A small underwater vehicle's tail cone ends in a separate tip, one a year, which closes the cone and lets the water leave it smoothly. Measured from the joint plane, the cone is about 101 mm across there, tapers at roughly 20 degrees to its axis, and has a bore of 84 mm to receive the tip, which after 12 mm opens into the cone's wider hollow. The tip may reach 95 mm aft, because a steered propeller duct swings behind it. It is joined for good and painted over with the cone. Resin foam is later poured into the cone from its wide end and must fill the tip too. The sea reaches it at up to 200 bar, with the filling inside, so it carries only knocks and the flow at 1 m/s.

With foam behind it, the skin has no pressure difference to hold, so this is a fairing and not a vessel. One piece a year does not pay for a mould, and I print it in PA12 powder, then fill and paint it with the cone.

The outside carries on the cone's curve and closes over 89 mm to a blunt end 4 mm across; a true point would chip. A spigot of 83.7 mm, 12 mm long, enters the 84 mm bore. That leaves 0.15 mm all round for glue. The spigot ends flush with the bore's inner end and has no bottom to strike, so the outer shoulders meet first and the seam can be painted over.

The hollow is open toward the cone and widens all the way to 78 mm, so the resin runs in with no undercut to trap air when the cone stands point down. The spigot's wall is 2.85 mm, but only 1.85 mm at its rim and its root, where 1 mm bevels cut into it; glue fills the groove at the root, and the foam backs the wall. The tapered skin is at least 4 mm thick, measured across the axis.

CAD program (build123d, mm):

```python
"""Cone point. The joint plane lies at z = 462, and the tip points to -z."""

import functools
import math
from build123d import *

def polar(r, angle, *z):
    return (r * math.cos(math.radians(angle)), r * math.sin(math.radians(angle)), *z)


def steps(start, *lengths):
    """(r, z) along one side of a turned piece, from (diameter, where it ends)."""
    points = []
    for d, end in lengths:
        points += [(d / 2, start), (d / 2, end)]
        start = end
    return points


def turned(outside, inside=None, edge=0.5, sharp=None):
    """The half section of a turned piece, its square edges chamfered except at z = sharp. A third number is the radius of an arc to that point."""
    loop, section = outside + (inside or [(0, outside[0][1]), (0, outside[-1][1])])[::-1], []
    for a, b, c in zip(loop[-1:] + loop, loop, loop[1:] + loop[:1]):
        into, away = Vector(b[:2]) - Vector(a[:2]), Vector(c[:2]) - Vector(b[:2])
        size = min(edge, 0.4 * into.length, 0.4 * away.length)
        if b[0] and b[1] != sharp and len(b) == len(c) == 2 and into.normalized().cross(away.normalized()).Z > 0.99:
            section += [tuple(Vector(b) + way.normalized() * size)[:2] for way in (-into, away)]
        else:
            section.append(b)
    return section


def moved_in(points, by):
    return [(r and r - by, *rest) for r, *rest in points]


CONE_OUTSIDE = [(2, 373), (37, 432), (81, 558), (115, 690), (137, 838)]
CONE_JOINT, CONE_LAP = 462, 12  # the point is glued on and painted over
CONE_END = CONE_OUTSIDE[-1][1]
POINT_ROOM = [(0, 382), (33, 432), (39, 450), (39, CONE_JOINT + CONE_LAP), (0, CONE_JOINT + CONE_LAP)]


def outline(points, plane=Plane.XZ):
    """A closed sketch. A third number is the radius of an anticlockwise arc to that point."""
    with BuildSketch(plane) as sketch:
        with BuildLine():
            for a, b in zip(points, points[1:] + points[:1]):
                if len(b) > 2:
                    RadiusArc(a[:2], b[:2], -b[2])
                else:
                    Line(a[:2], b[:2])
        make_face()
    return sketch.sketch


def meridian(angle):
    return Plane((0, 0, 0), x_dir=polar(1, angle, 0), z_dir=polar(1, angle - 90, 0))


@functools.cache
def cone_body(inset=0):
    """The tail cone as a solid, or the room inside a wall."""
    points = moved_in(CONE_OUTSIDE, inset)
    points[0] = (CONE_OUTSIDE[0][0], CONE_OUTSIDE[0][1] + 2 * inset)
    with BuildPart() as part:
        with BuildSketch(meridian(270)):
            with BuildLine():
                Spline(points)
                Polyline(points[-1], (0, CONE_END), (0, points[0][1]), points[0])
            make_face()
        revolve(axis=Axis.Z)
    return part.part


with BuildPart() as part:
    add(cone_body())
    split(bisect_by=Plane.XY.offset(CONE_JOINT), keep=Keep.BOTTOM)
    revolve(outline(turned(steps(CONE_JOINT, (83.7, CONE_JOINT + CONE_LAP)), edge=1)), Axis.Z)
    revolve(outline(POINT_ROOM), Axis.Z, mode=Mode.SUBTRACT)

result = part.part
```
